Behind the beam of a saw frame, a sheet steel channel leads the returning blade from one wheel to the other. The channel's floor is 4 mm thick and slopes at 50° from the horizontal. Two upright frame plates close its ends, 790 mm apart.

Outside those plates, each wheel's mounting has an 8 mm stiffening rib. The two are in line across the channel, and their top edges are level, 91 mm above the channel floor's inner face. Between them the line is broken, and this part has to complete it. Count on it taking the whole pull of the returning blade as a push along its length: half of 13 kN, or 6.5 kN.

A guard sheet lies 94 mm above the floor's inner face. The blade passes 55 mm further down the slope. Coolant drips off it and must run down the channel without being dammed.

400 a year.

The two wheel ribs need a straight strut between them, so this is a plain plate on edge in the same line: 790 mm long, 91 mm high, 8 mm thick.

Its top edge is level with theirs, so the push goes straight across, and the guard clears it by 3 mm. The lower edge is welded along the channel's floor, which keeps the long thin strut from buckling sideways and stiffens the sheet in return.

Set across a 50° slope, it would hold coolant back. Two half-round notches of 10 mm radius in the lower edge, 197.5 mm either side of the middle, let it through. They leave 81 mm of height, so the stress there is 6500 / (8 x 81) = 10 MPa.

It is laser-cut from S235, notches included, and painted with the frame after welding.

The model, in build123d:

```python
"""Channel rib. z = 0 is the outer face of the channel's floor; the rib stands on the inner face, at z = 4."""

from build123d import *

RIGHT = (1, 0, 0)
BACK = (0, 1, 0)
HERE = Location()
CUT = Mode.SUBTRACT
BEAM_HALF = 395
RIB = 8
CHANNEL_WALL = 4
RIB_TOP = 95


def aimed(point, way, at=HERE):
    """The place whose z runs along way."""
    return at * Plane(point, x_dir=RIGHT if abs(way[0]) < 1e-9 else BACK, z_dir=way).location


def about(middle, size):
    return middle - size / 2, middle + size / 2


def block(x, y, z, mode=Mode.ADD):
    with Locations((sum(x) / 2, sum(y) / 2, sum(z) / 2)):
        Box(abs(x[1] - x[0]), abs(y[1] - y[0]), abs(z[1] - z[0]), mode=mode)


def rounds(diameter, starts, way, length, mode=Mode.ADD):
    """Bosses or holes, from each start along way."""
    with Locations(*[aimed(start, way) for start in starts]):
        Cylinder(diameter / 2, length, align=(Align.CENTER, Align.CENTER, Align.MIN), mode=mode)


BEAM_X = about(0, 2 * BEAM_HALF)

with BuildPart() as piece:
    block(BEAM_X, about(0, RIB), (CHANNEL_WALL, RIB_TOP))
    rounds(20, [(x, -RIB / 2, CHANNEL_WALL) for x in about(0, BEAM_HALF)], BACK, RIB, CUT)

result = piece.part
```
